A small servo motor turns a robot's forearm through two gear stages. Design the first gear, on the motor. Zero is the end face of the motor's shaft, positive away from the motor.

- Motor shaft: 14 mm outside. The motor maker can supply it bored 9 H6, 20 mm deep, with a 3 mm cross hole 11 mm from its end.
- Mating wheel: module 0.8, 98 teeth, shifted −0.35, from 2 to 12 mm. Centre distance 44.8 mm.
- Room: a 20 mm round pocket, with its floor at 14 mm.
- Torque: 1.3 N m steady, 3.7 N m at peak, in both directions, at about 3,100 rpm in oil.
- It must never work loose, since the forearm would then turn freely under its load.
- Yearly need: 300.

The centre distance leaves 2 × 44.8 / 0.8 − 98 = 14 teeth. Their root circle is only 9.8 mm, smaller than the 14 mm shaft, so the gear cannot be bored to fit over it. It goes inside instead, as a pinion with a shank.

The shank is 9.01 mm and 19 mm long, pressed into the bored shaft up to the teeth. A 3 mm pin through both, 11 mm down, carries the torque if the press fit ever slips.

Fourteen teeth would be undercut, so they are shifted by +0.35, which matches the wheel's −0.35 and thickens their roots. The tip circle becomes 13.4 mm. The peak tooth force is 3.7 / 0.0056 = 660 N, high for module 0.8, so the piece is 16MnCr5, turned, hobbed, case-hardened and ground on its shank.

The teeth run from 0 to 12.5 mm. They cover the whole wheel and stay 1.5 mm off the pocket's floor.

The model, in CadQuery:

```python
"""Roll pinion."""

import math
import cadquery as cq

LEAD = 0.5
TIGHT = 0.01
PINION_SHANK = (9, 19, 11)
ROLL_PINION = (0.8, 14, 0.35)  # module, teeth, shift
BACKLASH, PRESSURE_ANGLE = 0.02, 20  # each tooth is thinned by so many modules


def polar(radius, angle):
    return radius * math.cos(math.radians(angle)), radius * math.sin(math.radians(angle))


def tip(module, teeth, shift=0.0):
    return module * (teeth / 2 + 1 + shift)


def flank(module, teeth, shift=0.0):
    """Points (radius, half the tooth's angle) up an involute flank, from the root to the tip."""
    pitch, alpha = module * teeth / 2, math.radians(PRESSURE_ANGLE)
    base, root, top = pitch * math.cos(alpha), pitch + module * (shift - 1.25), pitch + module * (shift + 1)
    half = (math.pi / 2 + 2 * shift * math.tan(alpha) - BACKLASH) / teeth + math.tan(alpha) - alpha
    radii = [root, base, (base + top) / 2, top]
    rolls = [math.acos(min(base / r, 1)) for r in radii]
    return [(r, math.degrees(half - math.tan(roll) + roll)) for r, roll in zip(radii, rolls)]


def tooth_spaces(module, teeth, shift, width):
    """What to cut from a blank about Z to leave spur teeth, one of them on +X."""
    points, step = flank(module, teeth, shift), 360 / teeth
    spaces = cq.Workplane("XY").circle(tip(module, teeth, shift) + 1)
    for k in range(teeth):
        up = [polar(r, k * step - a) for r, a in points]
        down = [polar(r, k * step + a) for r, a in points]
        spaces = spaces.lineTo(*up[0]) if k else spaces.moveTo(*up[0])
        spaces = (
            spaces.lineTo(*up[1])
            .threePointArc(up[2], up[3])
            .lineTo(*down[3])
            .threePointArc(down[2], down[1])
            .lineTo(*down[0])
        )
    return spaces.close().extrude(width)


ROLL_SHANK_R, ROLL_PINION_WIDTH, CROSS_PIN = (PINION_SHANK[0] + TIGHT) / 2, 12.5, (3, 12)
TIP_R, TIP_CHAMFER = tip(*ROLL_PINION), 0.3
ROLL_PINION_BLANK = [
    (0, -PINION_SHANK[1]),
    (ROLL_SHANK_R - LEAD, -PINION_SHANK[1]),
    (ROLL_SHANK_R, -PINION_SHANK[1] + LEAD),
    (ROLL_SHANK_R, 0),
    (TIP_R - TIP_CHAMFER, 0),
    (TIP_R, TIP_CHAMFER),
    (TIP_R, ROLL_PINION_WIDTH - TIP_CHAMFER),
    (TIP_R - TIP_CHAMFER, ROLL_PINION_WIDTH),
    (0, ROLL_PINION_WIDTH),
]


def make_roll_pinion():
    """Its shank is pressed into the motor's shaft up to the teeth, and pinned. For the press, the motor's rear cover is off and the shaft is backed up at its far end, which spares the bearings."""
    blank = cq.Workplane("XZ").polyline(ROLL_PINION_BLANK).close().revolve(360, (0, 0), (0, 1))
    pin_hole = (
        cq.Workplane("YZ", origin=(0, 0, -PINION_SHANK[2]))
        .circle(CROSS_PIN[0] / 2)
        .extrude(ROLL_SHANK_R + 0.1, both=True)
    )
    return blank.cut(pin_hole).cut(tooth_spaces(*ROLL_PINION, ROLL_PINION_WIDTH))


result = make_roll_pinion()
```
